This body takes M3 x 10 pan screws one by one from a feeder track and sends them down one of two tubes. x is from the track's middle, y back from the feeder's front, z up from the bench.

- The track ends at y 50, its top at z 195. Screws hang in its slot by 5.6 mm heads.
- A slide 14.42 mm wide and 11.6 mm high, its middle at y 38.75, carries them 15 mm left or right.
- An air cylinder drives it from the face at x 32, with M3 screws at y 25 and 44, z 178.
- Steel tube ends, 8.03 mm in diameter, are pressed in from below at x ±15, y 37, 7 mm deep.
- The stand's top is at z 173, with M4 threads at x ±16, y 25.
- A cap on top is held by M3 screws at x ±26, y 25; blast air enters through it.
- About one screw a second, for years.

Screws rub through here all day, so I mill it from pre-hardened 42CrMo4 bar. That needs no hardening afterwards, which could warp the slide's way.

The top is at z 194.7, 0.3 mm below the track, so heads step down and never catch. A slot 3.4 mm wide leads the shanks in. The way for the slide is 14.5 mm wide, with 0.08 mm of play, and its floor is at z 183. A hanging screw ends no lower than z 184.6, so its point clears the floor by at least 1.6 mm.

Each outlet is 6.2 mm: wide enough for the head, too narrow for the screw to turn over. Its mouth is chamfered. Below it is an 8 mm seat, 0.03 mm tight on the tube's end.

The body is 64 x 30.5 mm. Its front wall, 12.5 mm thick, takes the stand's screws in deep counterbores and the threads for the cap, so neither gets in the way of the slide.

The part in CadQuery (millimetres):

```python
"""Separator. Its top carries the track on, 0.3 lower, up to the slide."""

import cadquery as cq

SIDES = (-1, 1)
CLEARANCE = {3: 3.4, 4: 4.5, 5: 5.5, 6: 6.6, 8: 9}
COUNTERBORE = {3: 6.5, 4: 8.5, 5: 10, 6: 11}
LEAD_IN = 0.5

SCREW_WAY = 6.2
TUBE = 8
TUBE_SEAT = 7
TRACK_Z = (175, 195)
GATE_HALF, GATE_Y, GATE_Z, GATE_FLOOR, GATE_WAY = 32, (19, 49.5), (173, TRACK_Z[1] - 0.3), 183, (31.5, 46)
GATE_STROKE = 15
OUTLET_Y = 37
SHANK_WAY = 3.4
STAND_Y = (20, 30)
GATE_SCREWS = [(s * 16, sum(STAND_Y) / 2) for s in SIDES]
GATE_SCREW_SEAT = GATE_Z[0] + 9
GATE_CAP_SCREWS = [(s * 26, sum(STAND_Y) / 2) for s in SIDES]
GATE_CYLINDER_SCREWS = [(y, 178) for y in (25, 44)]

# M3 threads: blind, with their run-out and tap drill
THREAD, TAP_DRILL = 3, 2.5
CAP_THREAD_DEPTH, CAP_DRILL_DEPTH = 6, 7
CYLINDER_THREAD_DEPTH, CYLINDER_DRILL_DEPTH = 7, 8

OUTLETS = [(s * GATE_STROKE, OUTLET_Y) for s in SIDES]

# Body with the way of the slide
part = (
    cq.Workplane("YZ")
    .polyline([
        (GATE_Y[0], GATE_Z[0]),
        (GATE_Y[1], GATE_Z[0]),
        (GATE_Y[1], GATE_Z[1]),
        (GATE_WAY[1], GATE_Z[1]),
        (GATE_WAY[1], GATE_FLOOR),
        (GATE_WAY[0], GATE_FLOOR),
        (GATE_WAY[0], GATE_Z[1]),
        (GATE_Y[0], GATE_Z[1]),
    ])
    .close()
    .extrude(GATE_HALF, both=True)
)

# Way of the shank
part = part.cut(
    cq.Workplane("XY", origin=(0, (GATE_WAY[1] + GATE_Y[1]) / 2, GATE_FLOOR))
    .box(SHANK_WAY, GATE_Y[1] - GATE_WAY[1], GATE_Z[1] - GATE_FLOOR, centered=(True, True, False))
)

# Outlets, with chamfered mouths and seats for the tubes
part = (
    part.copyWorkplane(cq.Workplane("XY", origin=(0, 0, GATE_FLOOR)))
    .pushPoints(OUTLETS)
    .cskHole(SCREW_WAY, SCREW_WAY + 2 * LEAD_IN, 90)
)
part = part.cut(
    cq.Workplane("XY", origin=(0, 0, GATE_Z[0]))
    .pushPoints(OUTLETS)
    .circle(TUBE / 2)
    .extrude(TUBE_SEAT)
)

# Screws from above
part = (
    part.copyWorkplane(cq.Workplane("XY", origin=(0, 0, GATE_Z[1])))
    .pushPoints(GATE_SCREWS)
    .cboreHole(CLEARANCE[4], COUNTERBORE[4], GATE_Z[1] - GATE_SCREW_SEAT)
    .pushPoints(GATE_CAP_SCREWS)
    .hole(THREAD, CAP_THREAD_DEPTH)
    .pushPoints(GATE_CAP_SCREWS)
    .hole(TAP_DRILL, CAP_DRILL_DEPTH)
)

# Screws of the cylinder, from the right
part = (
    part.copyWorkplane(cq.Workplane("YZ", origin=(GATE_HALF, 0, 0)))
    .pushPoints(GATE_CYLINDER_SCREWS)
    .hole(THREAD, CYLINDER_THREAD_DEPTH)
    .pushPoints(GATE_CYLINDER_SCREWS)
    .hole(TAP_DRILL, CYLINDER_DRILL_DEPTH)
)

result = part
```
